This bracket mounts a servo motor on a machine and carries its front bearing. Datum: axis and flange face, mm.

- Machine side: flange 130 square, four 9 holes on a 145 circle at 45°, pilot 110 h7, 6 high. Inside the pilot, up to 12 ahead of the face is free.
- Frame: starts 13 back, with a 113 bore that centres this part, is free for 12 and must be sealed, and M6 threads on a 133 circle at 60, 150, 240 and 330°. The screws go in from the front and must not touch the machine.
- Bearing 52 x 15, front face 8 back. A plate behind it is drawn forward by two M5 screws at x = ±33.5.
- A retaining ring 32.7 across turns with the shaft, up to 1.2 ahead of the bearing.
- Shaft 25 up to 3 ahead of the bearing, then tapering to a collar of 24; room for an oil seal 40 across.
- Loads: 690 N radial and 340 N axial at the bearing, 15 N m.
- Coolant splash; 6,000 a year.

Thick flange corners and a bearing seat in one piece suit gravity casting in A356, which can be fed by risers. The lathe then cuts pilot, bearing seat and spigot true to each other.

The bearing seat is 14.7 mm deep for a 15 mm ring, so the plate always bears on the ring and not on the hub. Ahead of it a relief 45 mm across and 3.5 deep clears the turning retaining ring. The shaft hole is 25 mm, and a 40 mm recess, 12 deep, leaves room for an oil seal.

Four ribs, 5 mm thick, tie the hub to the spigot ring. The spigot is 11 mm long with an O-ring groove 1.2 deep. The M6 heads sit in counterbores 7 mm deep, 1 mm below the flange face. Spot faces under the M5 heads give their seals a clean seat. The floor also has three shallow pockets, each with a drilled dimple.

CAD program (CadQuery, mm):

```python
"""Front bracket."""

import math
import cadquery as cq

GRAVITY_STOCK = 1.2
DRAFT = 1.5
CORE_DRAFT = 3
LEAD_IN = 0.5
SLIP = 0.06  # play of a spigot in its seat
CLEAR = {3: 3.4, 4: 4.5, 5: 5.5, 6: 6.6}  # clearance holes
O_DEPTH = 1.2
O_WIDTH = 2.0
SPIGOT_WALL, O_AT = 4.5, 3.5  # the O-ring groove's middle, from the spigot's root
SPOT_FACE_D, SPOT_FACE_DEEP = 9.5, 0.4
FLANGE, FLANGE_R, FLANGE_T, FLANGE_EDGE, BRACKET_T = 130, 20, 10, 0.6, 13
MOUNT_PCD, MOUNT_HOLE = 145, 9  # 130 servo flange
PILOT_D, PILOT_HIGH, PILOT_INSIDE = 110, 6, 102  # 110 h7 register
FLOOR_Z = 4
BOSS_D, BOSS_HIGH, BOSS_EDGE = 48, 10, 2
RECESS_D, RECESS_Z, SHAFT_HOLE = 40, -2, 25  # seat for the optional oil seal
POCKET_W, POCKET_FROM, POCKET_Z, POCKET_ANGLE = 16, 35, -1.5, 30
DIMPLE_D, DIMPLE_R, DIMPLE_DEEP = 3, 43, 2
TIE_PCD, TIE_ANGLE, TIE_CBORE, TIE_SUNK = 133, 60, 11, 7
PLATE_SCREW_R, PLATE_BOSS_D = 33.5, 11
FRONT_BEARING, FRONT_BEARING_Z = (25, 52, 15), -8  # 6205, sealed
FRONT_HUB_D, FRONT_RELIEF_D, RELIEF_DEEP = 60, 45, 3.5  # room for the circlip
PLATE_Z = FRONT_BEARING_Z - FRONT_BEARING[2]
FRONT_HUB_Z = PLATE_Z + 0.3  # the holding plate bears on the outer ring, also on the narrowest
FRONT_WEB_Z, FRONT_RIB_Z, FRONT_RIB_T, FRONT_SPIGOT_LONG = -5, -12, 5, 11
FRONT_SEAT_D = 113
ARM = 80
REAR_BARREL_D = 127
ARM_EDGE, ARM_ROOT = 1.5, 3


def polar(radius, angle):
    return radius * math.cos(math.radians(angle)), radius * math.sin(math.radians(angle))


def quarters(point):
    """A point and its three copies, a quarter turn apart."""
    x, y = point
    return [(x, y), (-y, x), (-x, -y), (y, -x)]


def half_section(points):
    """A face to revolve about z, from (radius, z) or (radius, z, corner radius)."""
    corners = [p[:2] for p in points]
    section = cq.Sketch().polygon(corners + corners[:1])
    for p in points:
        if len(p) == 3:
            section = section.reset().vertices(cq.selectors.NearestToPointSelector((p[0], p[1], 0))).fillet(p[2])
    return cq.Workplane("XZ").placeSketch(section.reset())


def drafted(outline, start, end, angle):
    """The outline, a function of z and inset, from z = start to z = end, its sides leaning in by that angle."""
    lean = abs(end - start) * math.tan(math.radians(angle))
    return cq.Workplane(obj=cq.Solid.makeLoft([outline(start, 0), outline(end, lean)], True))


def cross(z, lean):
    """The body's outline: four arms on a barrel."""
    inset, edge, root = 0.4 + lean, ARM_EDGE - lean, ARM_ROOT + lean
    end, side, barrel = FLANGE / 2 - inset, ARM / 2 - inset, REAR_BARREL_D / 2 - inset
    root_x, root_y = math.sqrt((barrel + root) ** 2 - (side + root) ** 2), side + root
    at = math.degrees(math.atan2(root_y, root_x))
    dx, dy = polar(root, (at - 270) / 2)
    root_mid = (root_x + dx, root_y + dy)
    bulge = edge * (1 - math.sqrt(0.5))
    edge_mid = (end - bulge, side - bulge)

    outline = cq.Workplane("XY", origin=(0, 0, z)).moveTo(end, edge - side)
    for k in range(4):

        def turn(x, y):
            return quarters((x, y))[k]

        outline = (
            outline.lineTo(*turn(end, side - edge))
            .threePointArc(turn(*edge_mid), turn(end - edge, side))
            .lineTo(*turn(root_x, side))
            .threePointArc(turn(*root_mid), turn(*polar(barrel, at)))
            .threePointArc(turn(*polar(barrel, 45)), turn(*polar(barrel, 90 - at)))
            .threePointArc(turn(*root_mid[::-1]), turn(side, root_x))
            .lineTo(*turn(side, end - edge))
            .threePointArc(turn(*edge_mid[::-1]), turn(side - edge, end))
        )
    return outline.close().val()


def pocket(z, lean):
    """A pocket's outline, on the x axis."""
    near, far = POCKET_FROM + lean, PILOT_INSIDE / 2 - 0.6 - lean
    side, r = (POCKET_W + 0.4) / 2 - lean, 1.5 - lean
    x, y = math.sqrt((far - r) ** 2 - (side - r) ** 2), side - r
    at = math.degrees(math.atan2(y, x))
    dx, dy = polar(r, (90 + at) / 2)
    bulge = r * (1 - math.sqrt(0.5))
    return (
        cq.Workplane("XY", origin=(0, 0, z))
        .moveTo(near, y)
        .lineTo(near, -y)
        .threePointArc((near + bulge, bulge - side), (near + r, -side))
        .lineTo(x, -side)
        .threePointArc((x + dx, -y - dy), polar(far, -at))
        .threePointArc((far, 0), polar(far, at))
        .threePointArc((x + dx, y + dy), (x, side))
        .lineTo(near + r, side)
        .threePointArc((near + bulge, side - bulge), (near, y))
        .close()
        .val()
    )


def spigot_cut(seat_d, long, z, way):
    """What the lathe takes off round a spigot that stands on the face at z and points that way."""
    r, root, far = (seat_d - SLIP) / 2, seat_d / 2 - O_DEPTH, FLANGE
    steps = [(far, 0), (r, 0), (r, O_AT - O_WIDTH / 2), (root, O_AT - O_WIDTH / 2), (root, O_AT + O_WIDTH / 2), (r, O_AT + O_WIDTH / 2),
             (r, long - LEAD_IN), (r - 2 * LEAD_IN, long + LEAD_IN), (far, long + LEAD_IN)]
    return half_section([(x, z + way * h) for x, h in steps]).revolve()


MOUNT_HOLES = quarters(polar(MOUNT_PCD / 2, 45))
FRONT_TIES = quarters(polar(TIE_PCD / 2, TIE_ANGLE))
PLATE_SCREWS = [(PLATE_SCREW_R, 0), (-PLATE_SCREW_R, 0)]
DIMPLES = [polar(DIMPLE_R, POCKET_ANGLE + 120 * k) for k in range(3)]


def front_bracket_casting():
    stock, web_z = GRAVITY_STOCK, FRONT_WEB_Z
    ring_r, relief_r = FRONT_SEAT_D / 2 - SPIGOT_WALL, FRONT_RELIEF_D / 2 - stock
    back_z, end_z, spigot_r = -BRACKET_T - stock, -BRACKET_T - FRONT_SPIGOT_LONG, FRONT_SEAT_D / 2 + stock
    hole_r, bore_r, floor_z, hub_z = SHAFT_HOLE / 2 - stock, FRONT_BEARING[1] / 2 - stock, FRONT_BEARING_Z - stock, FRONT_HUB_Z - stock

    flange = (
        cq.Workplane("XY", origin=(0, 0, stock))
        .placeSketch(cq.Sketch().rect(FLANGE, FLANGE).vertices().fillet(FLANGE_R).reset())
        .extrude(-FLANGE_T - stock, taper=DRAFT)
    )
    core = half_section([
        (0, BOSS_HIGH), (BOSS_D / 2, BOSS_HIGH, BOSS_EDGE),  # the boss is cast shut, and carries a riser
        (BOSS_D / 2 + 0.4, FLOOR_Z, 2.5), (PILOT_INSIDE / 2 + 0.3, FLOOR_Z, 0.8), (PILOT_INSIDE / 2 + 0.7, PILOT_HIGH + stock),
        (PILOT_D / 2 + stock, PILOT_HIGH + stock), (PILOT_D / 2 + stock + 0.3, stock), (spigot_r + 0.2, stock),
        (spigot_r + 0.2, back_z), (spigot_r, end_z), (ring_r + 0.4, end_z), (ring_r - 0.4, web_z, 3),
        (FRONT_HUB_D / 2 + 0.8, web_z, 3), (FRONT_HUB_D / 2, hub_z), (bore_r + 0.1, hub_z), (bore_r - 0.5, floor_z, 1.5),
        (relief_r, floor_z, 1), (relief_r - 0.3, floor_z + RELIEF_DEEP, 1.5), (hole_r, floor_z + RELIEF_DEEP, 2), (hole_r - 1, FLOOR_Z, 4), (0, FLOOR_Z)]).revolve()
    ribs = (
        cq.Workplane("XY", origin=(0, 0, web_z + 1))
        .polarArray((FRONT_HUB_D / 2 + ring_r) / 2, 45, 360, 4)
        .rect(ring_r - FRONT_HUB_D / 2 + 3, FRONT_RIB_T)
        .extrude(FRONT_RIB_Z - web_z - 1, taper=CORE_DRAFT)
    )
    screw_bosses = (
        cq.Workplane("XY", origin=(0, 0, web_z + 1))
        .pushPoints(PLATE_SCREWS)
        .circle(PLATE_BOSS_D / 2 + 0.5)
        .extrude(hub_z - web_z - 1, taper=DRAFT)
    )

    def at_rib_root(edge):
        """Whether a rib meets the hub, the web or the ring in this edge."""
        c = edge.Center()
        if not FRONT_RIB_Z - 0.01 < c.z < web_z + 0.01:
            return False
        if not FRONT_HUB_D / 2 - 1 < math.hypot(c.x, c.y) < ring_r + 1:
            return False
        if abs(abs(c.x) - abs(c.y)) > FRONT_RIB_T:
            return False
        return not (edge.geomType() == "LINE" and c.z < FRONT_RIB_Z + 0.01)

    casting = (
        flange.union(drafted(cross, -FLANGE_T, back_z, DRAFT))
        .cut(cq.Workplane("XY").cylinder(4 * BRACKET_T, ring_r + 2))
        .union(core)
        .union(ribs)
        .edges()
        .filter(at_rib_root)
        .fillet(1.5)
        .union(screw_bosses)
    )
    pocket_core = drafted(pocket, FLOOR_Z + 1, POCKET_Z, CORE_DRAFT)
    for k in range(3):
        casting = casting.cut(pocket_core.rotate((0, 0, 0), (0, 0, 1), POCKET_ANGLE + 120 * k))
    pocket_floors = cq.selectors.BoxSelector((-FLANGE, -FLANGE, POCKET_Z - 0.05), (FLANGE, FLANGE, POCKET_Z + 0.05), boundingbox=True)
    return casting.edges(pocket_floors).fillet(0.8)


pilot, bore, faced = PILOT_D / 2, FRONT_BEARING[1] / 2, PLATE_SCREW_R + PLATE_BOSS_D
top, relief_z = BOSS_HIGH + 1, FRONT_BEARING_Z + RELIEF_DEEP

pilot_cut = half_section([(FLANGE, 0), (pilot, 0), (pilot, PILOT_HIGH - LEAD_IN), (pilot - LEAD_IN, PILOT_HIGH), (PILOT_INSIDE / 2 - 2, PILOT_HIGH),
                          (PILOT_INSIDE / 2 - 2, top), (FLANGE, top)]).revolve()
bore_cut = half_section([
    (0, top), (RECESS_D / 2 + LEAD_IN, top), (RECESS_D / 2 + LEAD_IN, BOSS_HIGH), (RECESS_D / 2, BOSS_HIGH - LEAD_IN), (RECESS_D / 2, RECESS_Z),
    (SHAFT_HOLE / 2, RECESS_Z), (SHAFT_HOLE / 2, relief_z), (FRONT_RELIEF_D / 2, relief_z), (FRONT_RELIEF_D / 2, FRONT_BEARING_Z), (bore, FRONT_BEARING_Z),
    (bore, FRONT_HUB_Z + LEAD_IN), (bore + LEAD_IN, FRONT_HUB_Z), (faced, FRONT_HUB_Z), (faced, FRONT_HUB_Z - 2), (0, FRONT_HUB_Z - 2)]).revolve()

bracket = (
    front_bracket_casting()
    .cut(pilot_cut)
    .cut(spigot_cut(FRONT_SEAT_D, FRONT_SPIGOT_LONG, -BRACKET_T, -1))
    .cut(bore_cut)
)
bracket = (
    bracket.edges()
    .filter(lambda e: abs(e.Center().z) < 0.01 and math.hypot(e.Center().x, e.Center().y) > pilot)
    .chamfer(FLANGE_EDGE)
)
bracket = bracket.copyWorkplane(cq.Workplane("XY")).pushPoints(MOUNT_HOLES).hole(MOUNT_HOLE)
bracket = bracket.copyWorkplane(cq.Workplane("XY")).pushPoints(FRONT_TIES).cboreHole(CLEAR[6], TIE_CBORE, TIE_SUNK)
bracket = (
    bracket.copyWorkplane(cq.Workplane("XY", origin=(0, 0, FLOOR_Z)))
    .pushPoints(PLATE_SCREWS)
    .cboreHole(CLEAR[5], SPOT_FACE_D, SPOT_FACE_DEEP)
)
bracket = (
    bracket.copyWorkplane(cq.Workplane("XY", origin=(0, 0, POCKET_Z)))
    .pushPoints(DIMPLES)
    .hole(DIMPLE_D, DIMPLE_DEEP)
)

result = bracket
```
